Keep mud out of a greased steering joint between the steering arm and the socket's head. Heights are from the arm's underside, with the stud upright.

- Stud: a taper, 23 mm at the arm and 23.5 mm at 4 mm below it. The seal turns and tilts with the stud.
- Head: top face at -11.5, 57 mm across with a 2 mm edge radius, widening to 60 mm at 13 mm further down.
- The stud tilts 20° every way about a point at -24. The arm then comes within 3.0 mm of the head's edge on one side and stands about 22 mm from it on the other.
- Old grease must escape at each service, when fresh grease is pumped in.
- Exposure: grease, mud, sun and ozone.
- Fitted by hand, with no extra rings to buy; 50,000 a year.

Chloroprene rubber stands both grease and ozone, and compression moulding suits a plain round shape without undercuts.

The 20 mm bore is stretched 15% onto the 23 mm taper, so it grips without a ring. Its roof is 2.5 mm thick. Below that the collar is hollow, 33 mm across outside, and its skirt starts 4.2 mm down. At 20° of tilt that corner is 0.5 mm above the head's top face, but the skirt below it is 1.6 mm thick, so its root is pinched by 1.1 mm. That squeezes the 5.8 mm of rubber between arm and head by about 19%, which rubber stands.

The skirt is about 1.6 mm thick at the collar and a little thinner toward the rim, so it fits in the 3.0 mm gap on the closed side. On the open side the gap grows to 22 mm, and the free height of 24.5 mm is more than that. The mouth is 58.8 mm wide, so it slips over the 57 mm top of the head.

The rim narrows to a 0.6 mm lip and is left unclamped, so grease can push out under it. How the skirt folds at full tilt, and whether its pinched root wears, has to be tested.

The part in FreeCAD (millimetres):

```python
"""Dust boot."""

import FreeCAD as App
import Part
from FreeCAD import Vector

BOOT_D, BOOT_H = 60, 24.5
BOOT_RIM_D, BOOT_RIM_H, BOOT_LIP = 58.5, 2.5, 0.6  # the thin lip's mouth is wider than the top of the head
COLLAR_D, COLLAR_H, BOOT_EDGE = 33, 4.2, 0.5
BOOT_WALL, BOOT_ROOF, BOOT_BORE_D = 2, 2.5, 20  # the collar is hollow, and its bore is stretched over the taper

inside = COLLAR_D / 2 - BOOT_WALL
section = Part.Face(Part.makePolygon([
    Vector(x, 0, z) for x, z in [
        (BOOT_BORE_D / 2, 0), (BOOT_BORE_D / 2, -BOOT_ROOF), (inside, -BOOT_ROOF), (inside, -COLLAR_H),
        (BOOT_D / 2 - BOOT_LIP, -BOOT_H), (BOOT_D / 2, -BOOT_H), (BOOT_RIM_D / 2, BOOT_RIM_H - BOOT_H),
        (COLLAR_D / 2, -COLLAR_H), (COLLAR_D / 2, 0), (BOOT_BORE_D / 2, 0),
    ]
]))

boot = section.revolve(Vector(0, 0, 0), Vector(0, 0, 1), 360)
collar_edges = [
    e for e in boot.Edges
    if isinstance(e.Curve, Part.Circle) and e.Curve.Center.z > -COLLAR_H - BOOT_EDGE
]
boot = boot.makeFillet(BOOT_EDGE, collar_edges)

result = boot
Part.show(result)
```
